Background: a small camera rides on a laser cutter's head, in view of the user. It needs a cover against knocks and dust from above and in front. Datum: lens axis for x and y (rear positive), tops of the cover's posts for z, in mm.

- Four posts with M3 threads: x 26 and 82, y -13 and 7.
- Camera: x 45 to 75, y -18 to 10, top at z -6.7; it stands on the head's plate at z -22.7, which reaches forward to y -22.
- Camera lead and a 6 mm air hose come in from the rear under the cover.
- Thumb screws of the head reach x 19; the head's own edge is at x 92.
- It moves with the head, so it should be light.
- 1,200 a year; it should match the case in colour.

A top and a front are all that's asked, so one bend does it. The cover is an L of 1.52 mm DC01 steel, laser cut, folded, tumbled and powder coated like the case. At 68 mm wide it weighs about 45 g, little enough that a separate aluminium sheet isn't worth stocking for it.

The top spans x 20 to 88, between the thumb screws and the edge of the head, and lies straight on the four posts, 6.7 mm above the camera. Four 3.4 mm holes take the M3 screws, and the front pair keeps about 4 mm from the bend so that it stays round.

The front lip hangs 23 mm from the top face, which ends it 1.2 mm above the head's plate, and clears the camera's front by 2.5 mm. A lip of 11 mm would save 10 g, but it would hide only the top 2.8 mm of a camera 16 mm high and leave 13 mm above the plate open to dust and narrow objects. The rear and both ends stay open, which lets hose and lead in without a cutout and lets the cover lift straight off.

The part in FreeCAD (millimetres):

```python
"""Camera cover. x and y run from the lens axis; z runs from the bench, with the posts' tops at z 170."""

import FreeCAD as App
import Part
from FreeCAD import Vector

T = 1.52
CARRIAGE_H = 13
BEAM_TOP = 132
TRAY_Z = BEAM_TOP + CARRIAGE_H
TRAY_Y = (-22, 92)
CAMERA_COVER = (20, 88)
POST_L = 25
LIP = 23  # from the top face to 1.2 above the head's plate
COVER_POSTS = [(x, y) for x in (26, 82) for y in (-13, 7)]

top = TRAY_Z + POST_L + T
inner_bend = Vector(sum(CAMERA_COVER) / 2, TRAY_Y[0] + T, top - T)
outer_bend = Vector(sum(CAMERA_COVER) / 2, TRAY_Y[0], top)

profile = Part.makePolygon([
    Vector(CAMERA_COVER[0], y, z)
    for y, z in [
        (13, top),
        (TRAY_Y[0], top),
        (TRAY_Y[0], top - LIP),
        (TRAY_Y[0] + T, top - LIP),
        (TRAY_Y[0] + T, top - T),
        (13, top - T),
        (13, top),
    ]
])
cover = Part.Face(profile).extrude(Vector(CAMERA_COVER[1] - CAMERA_COVER[0], 0, 0))

for bend, radius in [(inner_bend, T), (outer_bend, 2 * T)]:
    edge = min(cover.Edges, key=lambda e: e.CenterOfMass.distanceToPoint(bend))
    cover = cover.makeFillet(radius, [edge])

holes = [Part.makeCylinder(3.4 / 2, T, Vector(x, y, top - T)) for x, y in COVER_POSTS]
cover = cover.cut(holes)

result = cover
Part.show(result)
```
